Surplus water leaves a stainless bath, at up to 80 °C, through a standpipe 28 mm outside and 25 mm inside that stands on the tank's floor. This part joins the pipe, the 1.5 mm floor and a hose elbow below. The elbow has a G3/4 male thread 15 mm long and seals on a bonded ring, 27 mm inside, 34.9 mm outside and 2.5 mm thick. All lie on one vertical axis. The tank is wrapped in 25 mm of insulation, and the elbow's seat should be near its outer face so that a spanner reaches it. Filling runs at 4 l/min, and the overflow must never throttle it. The hole in the floor can be cut to suit. One is used per machine, 20 a year.

Turned 304 welds to the tank with the same filler and resists the hot water. The body is 36 mm in diameter. After its 0.5 mm chamfer the end face is 35 mm across, just enough to carry the whole 34.9 mm seal.

It stands 24 mm below the floor, 1 mm short of the insulation's face, so the elbow's hexagon stays outside. A 32 mm pilot, as long as the floor is thick, centres it in the hole and ends flush inside. The 28 mm standpipe then stands on it with a 2 mm ledge all round for the weld.

The G3/4 thread is 15 mm deep. Less the seal's 2.5 mm, the elbow engages by 12.5 mm and can't bottom. Above it the bore is 24.5 mm, almost that of the pipe. At 4 l/min the water moves at only 0.14 m/s there.

CAD program (CadQuery, mm):

```python
"""Overflow socket, drawn upside down: z = 0 is the underside of the tank's floor, and z points down to the elbow."""

import cadquery as cq

G1 = (33.25, 2.309)
G34 = (26.44, 1.814)
G12 = (20.96, 1.814)
LEAD_IN = 0.5
TANK_T = 1.5
SOCKET_L = 24
SOCKET_THREAD_L = 15
SOCKET_STEP = 4
OVERFLOW_D = 36
SOCKET_CORE = {G1: 30.75, G34: 24.5, G12: 19}

d = OVERFLOW_D
thread = G34

boss = (
    cq.Workplane("XY")
    .circle(d / 2)
    .extrude(SOCKET_L)
    .faces("<Z")
    .workplane()
    .circle((d - SOCKET_STEP) / 2)
    .extrude(TANK_T)
    .faces(">Z")
    .edges()
    .chamfer(LEAD_IN)
    .faces(">Z")
    .workplane()
    .cboreHole(SOCKET_CORE[thread], thread[0], SOCKET_THREAD_L)
)

result = boss
```
